In the turning ring of a compass sits a clear disc that shows the course the user has set, by one long and one short marker 45 degrees apart, over a dial of 19 mm radius. The ring's recess has a radius of 21.5 mm and a height of 1.2 mm, with a snap lip of 21.2 mm radius below and a rim above that leaves an opening of 20.3 mm radius; a round key of 0.8 mm radius stands in the recess wall, centred 21.5 mm from the axis, and must turn the disc with the ring. The ring is soft plastic and must stay round, the disc sees rain and -30 to +60 °C, and the yearly need is 120,000.

Clear, rigid and cheap to repeat with its markers in place: that suits acrylic, injection moulded in a polished tool.

The disc is 1.2 mm thick and has a radius of 21.55 mm, 0.05 mm more than the recess, so it sits without rattle. A half-round notch of 0.85 mm radius takes the key.

The gate needs care, because a stub on the rim would push the ring out of round. One side is therefore cut to a flat at 20.9 mm from the centre, 0.65 mm inside the rim. A stub of up to 0.5 mm stays clear there, and the ring's upper rim hides the flat.

The markers are 9 and 4 mm long and 0.8 mm wide. They are sunk 0.15 mm into the underside, away from wear and on the dial's side.

The part in OpenSCAD (millimetres):

```openscad
// Window.

$fn = 96;

DRAFT = 1.5;
FIT = 0.05;
WINDOW_R = 21.5;
WINDOW_T = 1.2;
KEY_R = 0.8;
GATE_X = 20.9;  // flat on the disc's edge, under the ring's upper rim, that keeps the gate's stub off the recess wall
LINE_W = 0.4;
LINE_DEPTH = 0.15;
DIAL_R = 19;

eps = 0.01;
rim_r = WINDOW_R + FIT;

module disc() {
    difference() {
        cylinder(h = WINDOW_T, r1 = rim_r, r2 = rim_r - WINDOW_T * tan(DRAFT), $fn = 360);

        // drafted flat
        translate([GATE_X, 0, 0])
            rotate([0, -DRAFT, 0])
                translate([0, -rim_r, -1])
                    cube([2, 2 * rim_r, WINDOW_T + 2]);

        // key notch
        translate([0, WINDOW_R, -eps])
            cylinder(h = WINDOW_T + 2 * eps, r = KEY_R + FIT);
    }
}

module marker(length) {
    translate([DIAL_R - length, -LINE_W, -eps])
        cube([length, 2 * LINE_W, LINE_DEPTH + eps]);
}

difference() {
    disc();

    // long and short marker, 45 degrees apart
    for (m = [[180, 9], [225, 4]])
        rotate([0, 0, m[0]])
            marker(m[1]);
}
```
